A snow plow's blade tips forward 52 degrees on two hinges when it strikes something, and this part is the hinge's axle. It joins a fork of two 8 mm plates, 48 mm apart and bored 30 mm, to a greased boss between them, 44 mm long and also bored 30 mm, and a blow on the blade's end loads it with 16 kN. It must go in from the side once the blade hangs in place, stay put in service, and come out again for repair, in salted slush; 2,000 are needed yearly.

I split the job: a hollow axle takes load and wear, and a bought M20 bolt through it only keeps it in place. The bush is 29.4 mm across with a 21 mm bore, so it pushes easily through fork and boss.

The fork is 64 mm wide outside and the bush 66 mm long. It stands out 1 mm at each end, so the bolt's washers clamp the bush and don't pinch the fork. The washers are wider than the 30 mm holes, which traps it.

Each fork plate takes 8 kN. Bending is 8 kN x (28 - 11) mm = 136 Nm on a section modulus of 1,845 mm³, or 74 MPa. Pressure in the boss is 16,000 / (44 x 29.4) = 12 MPa.

Strength is ample, so wear picks the material: C45, turned, hardened to 45 HRC in oil, then zinc plated and baked. Chamfers of 1 mm lead it in.

The model, in CadQuery:

```python
"""Hinge bush. A hollow pin, pushed through uprights and boss once the blade hangs in place; the hinge bolt keeps it there."""

import cadquery as cq

FIT = 0.6  # play of the bush in fork and boss
HINGE_GAP = 48
HINGE_BORE = 30
HINGE_HOLE = 21
UPRIGHT_T = 8
FORK_W = HINGE_GAP + 2 * UPRIGHT_T
HINGE_BUSH_L = FORK_W + 2
outside = HINGE_BORE - FIT
bore = HINGE_HOLE
height = HINGE_BUSH_L
edge = 1

result = (
    cq.Workplane("XY")
    .circle(outside / 2)
    .circle(bore / 2)
    .extrude(height)
    .edges("%CIRCLE")
    .chamfer(edge)
)
```
